We need the shaft for a direct-drive propeller motor: 1,200 a year, four to a craft.

Heights are in mm from the lower bearing's underside.
- Two ball bearings, bore 4.000, lie at 0 to 4 and 8 to 12. Their outer rings are pressed into the base.
- The rotor must lift off upward once a single screw is out. That screw comes from below and bears on the lower inner ring.
- A 0.5 washer and an O-ring 4 x 1 lie on the upper bearing and preload the pair.
- The rotor's bell has a 5 H7 hole from 14.5 to 19.3 and must sit square.
- The propeller, bore 5.1, lies on the bell from 19.3 to 26.3. An M5 locknut, 5.8 high, clamps it at up to 1.6 N m.

Lift is 14 N upward, speed up to 26,600 rpm. Use is outdoors, and rotating mass should be low.

Two fits pull in opposite directions: the bell must never move, and the bearings must slide off. The lower end is therefore a 3.99 mm journal, 0.01 mm under the bearings' bore. The bell's seat is 5.024 mm, ground to s6 and so at least 0.007 mm tight in 5 H7. At that least tightness a plain seat would hold less than 1 N m in the aluminium bell, at a friction of 0.1, and the nut's torque is up to 1.6 N m. So only the seat's upper part is ground, to hold the bell square, and a straight knurl, 2.4 mm long from the collar up, takes the torque. Its 32 crests stand at 5.12 mm and bite about 0.05 mm into the bell, over the 1.8 mm between the knurl's lead-in and the hole's. That is 2.9 mm² for 640 N, or about 220 MPa, and the bell's 7075-T6 yields at about 500 MPa.

The material is 420 stainless. It is turned, knurled, hardened so that the sliding journal doesn't wear, and ground. Between the two fits a 6.5 mm collar stops the bell. It leaves 0.8 mm for the 1 mm O-ring, which is squeezed and preloads the bearings.

The M5 thread starts 1.3 mm below the top of the propeller, so the nut can draw tight, and the shaft ends 1.6 mm above the nut. An M2.5 thread, 6 mm deep, takes the screw from below.

The shaft is hollow to save mass. At the M5 thread the 2.5 mm bore leaves 7.8 mm². The nut pulls with about 1.6 kN, which gives 206 MPa, low for hardened steel.

CAD program (build123d, mm):

```python
"""Shaft. z = 0 lies 0.5 mm above the lower bearing's underside."""

import functools
from build123d import *

SEAT_Z = 18.8
LEAD_IN = 0.3
BEARING_ID = 4
BEARING_W = 4
JOURNAL_D = BEARING_ID - 0.01
BEARING_Z = (-0.5, 7.5)  # the bearings' undersides
BEARING_TOP = BEARING_Z[1] + BEARING_W
WASHER_T = 0.5
ORING_GAP = 0.8
COLLAR_D, COLLAR_T, COLLAR_Z = 6.5, 1.2, BEARING_TOP + WASHER_T + ORING_GAP
BOSS_Z = COLLAR_Z + COLLAR_T
SHAFT_D = 5
SHAFT_PRESS = 5.024
KNURL_D, KNURL_L, KNURL_TEETH, KNURL_GROOVE = 5.12, 2.4, 32, 0.28  # its crests bite into the bell; a square's corner cuts each groove
SHAFT_TOP = 33.2
HOLLOW_D, HOLLOW_L = 2.5, 18  # drilled from both ends
END_THREAD, END_CORE, END_THREAD_L = 2.5, 2.05, 6


def outline(corners):
    """A polygon through (x, y, radius) corners."""
    with BuildSketch() as sketch:
        Polygon(*[corner[:2] for corner in corners], align=None)
        for x, y, *radius in corners:
            if radius and radius[0]:
                fillet(sketch.vertices().sort_by_distance((x, y, 0))[0], radius[0])
    return sketch.sketch


def section(corners):
    """A (radius, height) outline, ready to revolve about z."""
    return Plane.XZ * outline(corners)


@functools.cache
def make_shaft():
    foot, journal, stem = BEARING_Z[0], JOURNAL_D / 2, SHAFT_D / 2
    bore = [(END_CORE / 2, foot + END_THREAD_L), (END_THREAD / 2, foot + END_THREAD_L), (END_THREAD / 2, foot)]
    outside = [(journal - LEAD_IN, foot), (journal, foot + LEAD_IN), (journal, COLLAR_Z), (COLLAR_D / 2, COLLAR_Z), (COLLAR_D / 2, BOSS_Z), (KNURL_D / 2, BOSS_Z), (KNURL_D / 2, BOSS_Z + KNURL_L - LEAD_IN), (SHAFT_PRESS / 2, BOSS_Z + KNURL_L), (SHAFT_PRESS / 2, SEAT_Z - LEAD_IN), (stem, SEAT_Z),
               (stem, SHAFT_TOP - 0.6), (stem - 0.6, SHAFT_TOP)]
    hollow = [(HOLLOW_D / 2, SHAFT_TOP), (HOLLOW_D / 2, SHAFT_TOP - HOLLOW_L), (END_CORE / 2, SHAFT_TOP - HOLLOW_L - 0.3 * (HOLLOW_D - END_CORE))]
    with BuildPart() as shaft:
        revolve(section(bore + outside + hollow), Axis.Z)
        with BuildSketch(Plane.XY.offset(BOSS_Z)):  # the knurl takes the nut's torque
            with PolarLocations(KNURL_D / 2, KNURL_TEETH):
                Rectangle(KNURL_GROOVE, KNURL_GROOVE, rotation=45)
        extrude(amount=KNURL_L, mode=Mode.SUBTRACT)
    return shaft.part


result = make_shaft()
```
